- The thumb of a robot hand that holds things up to 1 kg against four fingers.
- Datum: pivot axis along y at x = z = 0; the face toward the palm is y = 0, the palm on the +y side, fingertips toward -z.
- Pivot: a 4 mm shoulder screw. Its head sits at y = -7.2.
- Drive: a metal gear sector, 3 mm thick, 20 mm tip radius, 18.2 mm root radius, 13 teeth centred 7.5 degrees from +z toward -x. It has an 11 mm hub and a tail 7 mm wide that points between +x and -z, and must turn with the thumb.
- Index finger: its middle plane is y = 6.5; its knuckle lies 40 mm away toward -x.
- Palm: it ends at x = 12, where its lower edge, at z = 7.5, is rounded by 3 mm. Above z = 7.5 it also lies round the root, as far as y = -7.5. Its room there has a radius of 20.4 mm for the teeth, and of 18 mm beyond y = -4.4.
- Swing: -45 to 30 degrees about -y: 45 toward the index finger, 30 away from it.
- Torque: 0.76 N m rated, 2.2 N m at a stall.
- The surface must grip.
- Two a year.

The shape is part machine, part finger, and only two are needed a year, so it is printed from nylon powder in one piece.

The root is a 7 mm plate that turns on the screw with a 4.2 mm bore. A pocket 3 mm deep takes the glued sector. The sector's tail lies in the pocket too, so its sides pass the torque and the glue isn't alone. Behind it 4 mm of nylon remains. The root's rim has a radius of 17.5 mm, which covers the sector but leaves the teeth free, and clears the palm's room by 0.5 mm.

From there the thumb runs out and down to a round tip, 21 mm out and 22 mm below the pivot. At that 30 mm lever it presses with 25 N rated and 72 N at a stall, so the bone is thick: 17 mm at the bend, 14 at the tip. The tip's centre lies 5 mm beyond the palm-side face, almost opposite the index finger's middle. Rubber paint gives the grip; pocket and bore are masked.

The model, in build123d:

```python
"""Thumb. Its root turns on a shoulder screw at the origin, and covers its sector; toward its tip it leans back to meet the index finger."""

import math
from build123d import *

PIVOT_D = 4
FINGER_MODULE = 0.8
FINGER_TEETH = 48
SECTOR_T, SECTOR_TEETH, SECTOR_HUB, SECTOR_TAIL, THUMB_SECTOR_TURN = 3, 13, 11, (12, 7), 45
THUMB_T = 7
THUMB_BONES = [(0, 0, 7.5), (20, -5, 8.5), (21, -22, 7)]
DOWN = (Align.CENTER, Align.CENTER, Align.MAX)
UP = (Align.CENTER, Align.CENTER, Align.MIN)
X, Y, Z = Vector(1, 0, 0), Vector(0, 1, 0), Vector(0, 0, 1)


def frame(origin, z=Z, x=None):
    """A place whose z axis points out of the work, the way a drill or a screw comes from."""
    z = Vector(z)
    return Location(Plane(Vector(origin), x_dir=x or (Y if abs(z.X) > 0.9 else X), z_dir=z))


def polar(radius, angle):
    return radius * math.cos(math.radians(angle)), radius * math.sin(math.radians(angle))


def bore(frames, d, depth):
    with Locations(*frames):
        Cylinder(d / 2, depth, align=DOWN, mode=Mode.SUBTRACT)


SECTOR_R = FINGER_MODULE * (FINGER_TEETH / 2 + 1)


def sector_outline(play=0):
    """A fan from the first tooth's gap to the last one's, a hub, and a tail that lies in the thumb."""
    step = 360 / FINGER_TEETH
    with BuildSketch() as sketch:
        Circle(SECTOR_R + play)
        Polygon((0, 0), *[polar(2 * SECTOR_R, step * (0.5 + k * SECTOR_TEETH / 2)) for k in range(3)], align=None, mode=Mode.INTERSECT)
        Circle(SECTOR_HUB / 2)
        with Locations((0, -SECTOR_TAIL[0] / 2)):
            SlotCenterToCenter(*SECTOR_TAIL, rotation=90)
        if play:
            offset(amount=play, kind=Kind.INTERSECTION)
    return sketch.sketch


def sector_pocket(at):
    extrude(sector_outline(0.1).moved(at), SECTOR_T, dir=direction(at), mode=Mode.SUBTRACT)


THUMB_SECTOR = frame((0, 0, 0), -Y) * Rot(0, 0, THUMB_SECTOR_TURN)


def point(at, p=(0, 0, 0)):
    return (at * Pos(*p)).position


def direction(at, v=Z):
    return point(at, v) - at.position


(_, _, root), (x1, z1, r1), (x2, z2, r2) = THUMB_BONES
joint, tip = Vector(x1, 1, z1), Vector(x2, 5, z2)
with BuildPart() as thumb:
    with BuildSketch(Plane.XZ):
        Circle(SECTOR_R - 2.5)
        Polygon((0, 0), *[polar(2 * SECTOR_R, angle) for angle in (-30, 45, 100, 155)], align=None, mode=Mode.INTERSECT)
        for end in ((x1, z1), polar(SECTOR_TAIL[0], THUMB_SECTOR_TURN - 90)):
            SlotCenterPoint((end[0] / 2, end[1] / 2), end, 2 * root)
    extrude(amount=THUMB_T)
    with Locations(frame(joint, (tip - joint).normalized())):
        Sphere(r1)
        Cone(r1 - 0.4, r2 - 0.2, (tip - joint).length, align=UP)
    with Locations(frame(tip, (tip - joint).normalized())):
        Sphere(r2)
    sector_pocket(THUMB_SECTOR)
    bore([frame((0, -THUMB_T, 0), -Y)], PIVOT_D + 0.2, THUMB_T)

result = thumb.part
```
